In a hand winch, this gear turns the rope drum from the crank shaft's pinion.

- Pinion: 14 teeth, module 3, 20° pressure angle, profile shift +0.3, at 81 mm centres.
- Drum barrel, in S355: a seat 29.9 mm in diameter and 9.3 mm long, ending at a shoulder. Measured outward from that shoulder, the pinion's teeth run from −0.5 to 8.5 mm.
- One drum turn for 2.86 pinion turns.
- Torque 95 Nm at full load, always in the same direction, at hand speed.
- A guard leaves 68 mm radius, and 10.6 mm from the shoulder.
- Open to rain, and greased only by brush.
- Yearly need: 3,000. The gear is never taken off the barrel.

The ratio asks for 40 teeth. The pinion's +0.3 shift is matched by −0.3 here, so the centres stay at 81 mm. The tip diameter is 124.2 mm, well inside the guard.

The gear is 8 mm thick and sits against the shoulder, so the 9 mm pinion overlaps it by 0.5 mm on each side. Tooth load is 95 Nm / 60 mm = 1.6 kN. Brushed grease is poor lubrication, so the teeth need hard flanks: C45, induction-hardened.

The blank is laser cut from plate, turned and hobbed. Teeth are thinned by 0.25 mm for backlash.

Since the gear never comes off, it is welded to the barrel. The 30 mm bore has a 3.5 mm, 90° bevel on its outer face for that weld, which sees about 19 MPa. C45 must be preheated for welding, and the teeth are hardened afterwards so that the heat can't soften them.

The model, in FreeCAD:

```python
"""Drum gear."""

import FreeCAD as App
import Part
from FreeCAD import Vector
from math import acos, cos, degrees, pi, radians, sin, tan

MODULE = 3
GEAR_TEETH = 40
SHIFT = 0.3
BACKLASH = 0.25
PRESSURE_ANGLE = 20
GEAR_T = 8
GEAR_BORE = 30
GEAR_BEVEL = 3.5


def polar(r, angle):
    return Vector(r * cos(radians(angle)), r * sin(radians(angle)), 0)


def tip_radius(teeth, shift):
    return MODULE * (teeth / 2 + 1 + shift)


def spline(points):
    curve = Part.BSplineCurve()
    curve.interpolate(points)
    return curve.toShape()


def gear_outline(teeth, shift):
    """Involute teeth, the first one on +x."""
    alpha, pitch, tip = radians(PRESSURE_ANGLE), MODULE * teeth / 2, tip_radius(teeth, shift)
    base, root = pitch * cos(alpha), tip - 2.25 * MODULE
    half = (MODULE * (pi / 2 + 2 * shift * tan(alpha)) - BACKLASH) / (2 * pitch) + tan(alpha) - alpha
    flank = [(r, degrees(half - tan(acos(base / r)) + acos(base / r))) for r in (base + (tip - base) * (k / 5) ** 2 for k in range(6))]
    edges = []
    for middle in (360 / teeth * k for k in range(teeth)):
        rising = [polar(r, middle - a) for r, a in flank]
        falling = [polar(r, middle + a) for r, a in reversed(flank)]
        root_start = polar(root, middle - flank[0][1])
        root_end = polar(root, middle + flank[0][1])
        next_start = polar(root, middle + 360 / teeth - flank[0][1])
        edges += [
            Part.LineSegment(root_start, rising[0]).toShape(),
            spline(rising),
            Part.Arc(rising[-1], polar(tip, middle), falling[0]).toShape(),
            spline(falling),
            Part.LineSegment(falling[-1], root_end).toShape(),
            Part.Arc(root_end, polar(root, middle + 180 / teeth), next_start).toShape(),
        ]
    return Part.Face(Part.Wire(edges))


gear = gear_outline(GEAR_TEETH, -SHIFT).extrude(Vector(0, 0, GEAR_T))
gear = gear.cut(Part.makeCylinder(GEAR_BORE / 2, GEAR_T + 2, Vector(0, 0, -1)))
# bevelled for its weld
gear = gear.cut(Part.makeCone(GEAR_BORE / 2, GEAR_BORE / 2 + GEAR_BEVEL, GEAR_BEVEL, Vector(0, 0, GEAR_T - GEAR_BEVEL)))

result = gear
Part.show(result)
```
